This bracket ties the moving end of a cable chain to a lift carriage, and shows an inductive sensor that the lift is at its lowest place. It bolts to the side edge of the carriage plate by two M4 threads, one 30 mm above the other. From the lower thread, the chain's end has M3 countersunk screws 55.5 and 73.5 forward, 33 up, and a cable clip needs an M4 thread 52.5 forward, 1 up. At the lowest place the sensor, 15 × 32 mm, is centred 38.5 forward and 10 up. Its face stands 3 mm inward of the carriage's edge, and it senses steel within 5 mm. Chain and cable pull with less than 10 N. The air is humid; 30 a year.

All the fixing points lie in the plane of the carriage's edge, so a flat plate does the whole job and nothing needs bending. The sensor decides the material: its 5 mm range is for steel, and 3 mm are already used by the gap. I laser-cut the plate from 2 mm DC01 and zinc-plate it.

It measures 90 × 48 mm, with 3 mm corners. That covers the sensor's whole face at the lowest place, with some plate to spare all round.

The chain's screws come from outside and the mast stands close on the inside, where no spanner fits. The two M3 points and the clip's M4 point therefore get clinch nuts, in holes of 4.2 and 5.4 mm. The two fixing holes are 4.5 mm. At 10 N the plate's strength is no question.

The model, in FreeCAD:

```python
"""Chain arm, drawn at its place in the machine with the lift at z = 1445 for the lower M4 thread.

That thread, from which the brief measures, meets the carriage's edge at (-43, 268.5, 1445); forward is -y, up is +z, inward is +x.
"""

import FreeCAD as App
import Part
from FreeCAD import Vector

SIDES = (-1, 1)
CLEAR = {2.5: 2.9, 3: 3.4, 4: 4.5, 5: 5.5, 6: 6.6, 10: 11}
CLINCH = {3: 4.2, 4: 5.4, 5: 6.4, 6: 8.7}  # holes for self-clinching nuts

STEEL = 2
CARRIAGE_Y = 261
CARRIAGE_T = 15
CARRIAGE_HALF = 43
CHAIN_Y, CHAIN_MOVING_Z = 204, 1483
CHAIN_MOVING_SCREWS = [(CHAIN_Y + s * 9, CHAIN_MOVING_Z - 5) for s in SIDES]
CHAIN_ARM_SCREWS = [(CARRIAGE_Y + CARRIAGE_T / 2, z) for z in (1445, 1475)]
CLIP_REACH = 12
TRUNK_CLIP = (CHAIN_Y + CLIP_REACH, CHAIN_MOVING_Z - 37)


def drill(places, d):
    """Cutters through the plate along x, at places (y, z)."""
    return [Part.makeCylinder(d / 2, STEEL + 2, Vector(-CARRIAGE_HALF - STEEL - 1, y, z), Vector(1, 0, 0))
            for y, z in places]


y0, y1 = CHAIN_Y - 18, CARRIAGE_Y + CARRIAGE_T
z0, z1 = CHAIN_MOVING_Z - 46, CHAIN_MOVING_Z + 2
plate = Part.makeBox(STEEL, y1 - y0, z1 - z0, Vector(-CARRIAGE_HALF - STEEL, y0, z0))
corners = [e for e in plate.Edges if abs(e.BoundBox.XLength - STEEL) < 0.01]
plate = plate.makeFillet(3, corners)

holes = drill(CHAIN_ARM_SCREWS, CLEAR[4])
holes += drill(CHAIN_MOVING_SCREWS, CLINCH[3])
holes += drill([TRUNK_CLIP], CLINCH[4])

result = plate.cut(holes)
Part.show(result)
```
